A 24 V motor drives three planets from its plain round shaft, ground to 3.175 mm h5, at 6,200 rpm and with up to 0.32 N m at stall, in both directions; we need the sun gear for that shaft, 50,000 a year. Ahead of the motor's boss face, the shaft ends at 4.6 mm, with a 0.3 mm chamfer, and can move 0.15 mm either way, a washer with a 7.8 mm hole lies from 1.1 to 1.4 mm, the planets (17 teeth, module 0.5, 20 degrees, shift +0.16, centres 7.25 mm off the axis) lie from 1.7 to 5.0 mm, and their carrier's disc begins at 5.1 mm but can come 0.2 mm nearer. The planets run in a 46-tooth ring for a reduction of 5.18, are slid over the gear from the front, and work in grease at 0 to 40 °C.

With a plain shaft, the gear has to hold by its press fit alone. Eleven teeth give 1 + 46 / 11 = 5.18, and a shift of 0.4 avoids undercut and suits the 7.25 mm centres. The root circle is then 4.65 mm, which leaves a rim of only 0.75 mm round the 3.155 mm bore.

The fit is 0.02 mm tight at most. With the bore reamed to H6 it is at least 0.007 mm: 210,000 × 0.007 / 3.16 × (1 − (3.16 / 4.65)²) / 2 = 125 MPa. At a friction of 0.1, over the 4.0 mm behind the shaft's chamfer, this holds about 0.78 N m, over twice the stall torque. At the tight end the rim yields slightly, so I use tough 42CrMo4 at 30 HRC, hobbed from bar, and no hard case. Tooth wear is to be tested.

Only 2.9 mm lies beside the planets, but the gear is 4.3 mm long for grip. It ends flush with the shaft and 0.3 mm from the boss, more than the shaft's movement. The front end is chamfered to lead the planets on.

The model, in FreeCAD:

```python
"""Pinion. z = 0 is its front end, flush with the shaft's end; +z points to the motor, whose boss face is at z = 4.6."""

import FreeCAD as App
import Part
from FreeCAD import Vector
from math import acos, cos, degrees, pi, radians, sin, tan

EDGE = 0.3  # broken edges
TIGHT = 0.02
MODULE, PRESSURE_ANGLE, THINNING, TIP_CUT = 0.5, 20, 0.04, 0.03
SUN_TEETH = 11
SUN_SHIFT = 0.4
PINION_L = 4.3
ROTOR_SHAFT_D = 3.175
PINION_BORE = ROTOR_SHAFT_D - TIGHT
AXIS = Vector(0, 0, 1)


def polar(r, angle):
    return Vector(r * cos(radians(angle)), r * sin(radians(angle)), 0)


def flank(teeth, shift, root_d, outer_d, thinning):
    """Radius and half angle of an involute tooth, from its base or root circle to its tip."""
    alpha = radians(PRESSURE_ANGLE)
    base = MODULE * teeth / 2 * cos(alpha)
    half = (pi / 2 + 2 * shift * tan(alpha) - thinning / MODULE) / teeth + tan(alpha) - alpha
    start = max(base, root_d / 2)
    radii = [start + (outer_d / 2 - start) * part for part in (0, 0.2, 0.55, 1)]
    return [(r, degrees(half - tan(acos(base / r)) + acos(base / r))) for r in radii]


def tip_d(teeth, shift):
    return MODULE * (teeth + 2 + 2 * shift) - 2 * TIP_CUT


def spline(points):
    curve = Part.BSplineCurve()
    curve.interpolate(points)
    return curve.toShape()


def gear_section(teeth, shift):
    outer_d = tip_d(teeth, shift)
    root_d = MODULE * (teeth - 2.5 + 2 * shift)
    side = flank(teeth, shift, root_d, outer_d, THINNING)
    (foot_r, foot), (_, land), pitch = side[0], side[-1], 360 / teeth
    tooth = [
        spline([polar(r, -half) for r, half in side]),
        Part.Arc(polar(outer_d / 2, -land), polar(outer_d / 2, 0), polar(outer_d / 2, land)).toShape(),
        spline([polar(r, half) for r, half in reversed(side)]),
        Part.Arc(polar(foot_r, foot), polar(root_d / 2, pitch / 2), polar(foot_r, pitch - foot)).toShape(),  # a round root
    ]
    return Part.Face(Part.Wire([edge.rotated(Vector(), AXIS, i * pitch) for i in range(teeth) for edge in tooth]))


def gear(teeth, shift, length, *leading_ends):
    """A spur gear on z = 0. Its teeth are chamfered at the ends that slide into mesh."""
    blank_d = tip_d(teeth, shift) + 2 * TIP_CUT
    blank = Part.makeCylinder(blank_d / 2, length)
    ends = [e for e in blank.Edges if any(abs(e.CenterOfMass.z - z) < 0.01 for z in leading_ends)]
    blank = blank.makeChamfer(EDGE + TIP_CUT, ends)
    blank = blank.rotated(Vector(), AXIS, 180 / teeth)  # the seam falls in a tooth gap
    return blank.common(gear_section(teeth, shift).extrude(Vector(0, 0, length)))


pinion = gear(SUN_TEETH, SUN_SHIFT, PINION_L, 0)
pinion = pinion.cut(Part.makeCylinder(PINION_BORE / 2, PINION_L + 2, Vector(0, 0, -1)))

result = pinion
Part.show(result)
```
